- Ends the outward travel of the nut on a ball screw, and spaces the small bearing that guides the screw's tip.
- Datum: the end of the 16 mm thread, where an 8 mm tip begins.
- Nut: carries a buffer ring, 16.5 to 20.5 across, that arrives from the thread's side.
- Bearing: 8 × 16 × 5 on the tip, held by a screw with a head 2.75 high. Only its inner ring may be touched. A plastic ring round it stands out 1 mm toward the thread, with a 15 mm bore.
- Collar, bearing and plastic ring slide in a 19.5 mm tube, whose floor comes within 12 mm of the datum. The buffer sits in the tube's wider M22 mouth.
- Thrust: 2.17 kN rated, 4.4 kN if the drive runs in at peak current.
- 48 a year.

It is a turned washer with a stepped hub. The flange is 19 mm across, 0.25 clear of the tube per side, and catches the buffer over 1.25 mm. It is 1.5 thick. The 10.4 mm hub reaches 2.8 and meets only the bearing's inner ring, which leaves 0.3 mm beside the plastic ring. With bearing and screw head the stack is 10.55 mm long, so 1.45 stays free before the tube's floor.

The nut pushes the flange outward, and only the hub backs it. Taken as a strip, a flange on the bare hub would see 2,170 × 3.7 / (π × 10.4 × 1.5² / 6), about 650 MPa at rated thrust. At 4.4 kN it would be about 1,300 MPa, and the flange would dish. A current limit is no cure, since the stop is hit when the control fails. So the hub has a step round it, 14 mm across and reaching 2.5 from the datum. That stays 0.5 inside the plastic ring's bore and 0.3 short of the bearing. At 4.4 kN the flange sees 4,400 × 1.9 / (π × 14 × 1.5² / 6), about 510 MPa, and the step sees 4,400 × 3.7 / (π × 10.4 × 2.5² / 6), about 480 MPa at the hub. That calls for tempered 42CrMo4, which yields at about 750 in this size.

The model, in build123d:

```python
"""Stop collar."""

import math
from collections import namedtuple
from build123d import *

STOP_COLLAR = (19, 1.5, 2.8)  # it ends the nut's travel: across, thick, and long with its hub
HUB_STEP = (14, 2.5)  # it stiffens the flange: across, and its reach from the datum, short of the bearing
GUIDE = (8, 16, 5)
Z = Vector(0, 0, 1)
Boss = namedtuple("Boss", "u v r")  # a circle that an outline wraps


def outline(nodes):
    """A face through corners (u, v), rounded corners (u, v, radius) and Boss circles."""
    if sum(a[0] * b[1] - b[0] * a[1] for a, b in zip(nodes, [*nodes[1:], nodes[0]])) < 0:
        nodes = nodes[::-1]
    lines, edges = [], []
    for a, b in zip(nodes, [*nodes[1:], nodes[0]]):
        (p, r), (q, s) = [(Vector(n[0], n[1]), n.r if isinstance(n, Boss) else 0) for n in (a, b)]
        run = (q - p).normalized().rotate(Axis.Z, math.degrees(math.asin((r - s) / (q - p).length)))
        lines.append([p + run.cross(Z) * r, q + run.cross(Z) * s, run])
    for node, before, after in zip(nodes, [lines[-1], *lines], lines):
        corner, bend = Vector(node[0], node[1]), before[2] - after[2]
        if isinstance(node, Boss):
            edges.append(Edge.make_three_point_arc(before[1], corner + bend.normalized() * node.r, after[0]))
        elif len(node) > 2 and node[2]:
            half = math.acos(before[2].dot(after[2])) / 2
            before[1], after[0] = corner - before[2] * node[2] * math.tan(half), corner + after[2] * node[2] * math.tan(half)
            edges.append(Edge.make_three_point_arc(before[1], corner - bend.normalized() * node[2] * (1 / math.cos(half) - 1), after[0]))
        else:
            edges.append(None)
    return Face(Wire([e for arc, line in zip(edges, lines) for e in (arc, Edge.make_line(*line[:2])) if e is not None]))


def spun(profile):
    """The solid of a profile of (radius, z) corners about z."""
    return Solid.revolve(Plane.XZ * (outline(profile) if isinstance(profile, list) else profile), 360, Axis.Z)


def turned(profile):
    add(spun(profile))


(d, thick, long), (step_d, step_end), bore = STOP_COLLAR, HUB_STEP, GUIDE[0] / 2 + 0.05
with BuildPart() as collar:  # its hub bears on the guide bearing's inner ring
    turned([(bore, 0), (d / 2, 0), (d / 2, thick - 0.3), (d / 2 - 0.3, thick), (step_d / 2, thick), (step_d / 2, step_end), (5.2, step_end), (5.2, long), (bore, long)])

result = collar.part
```
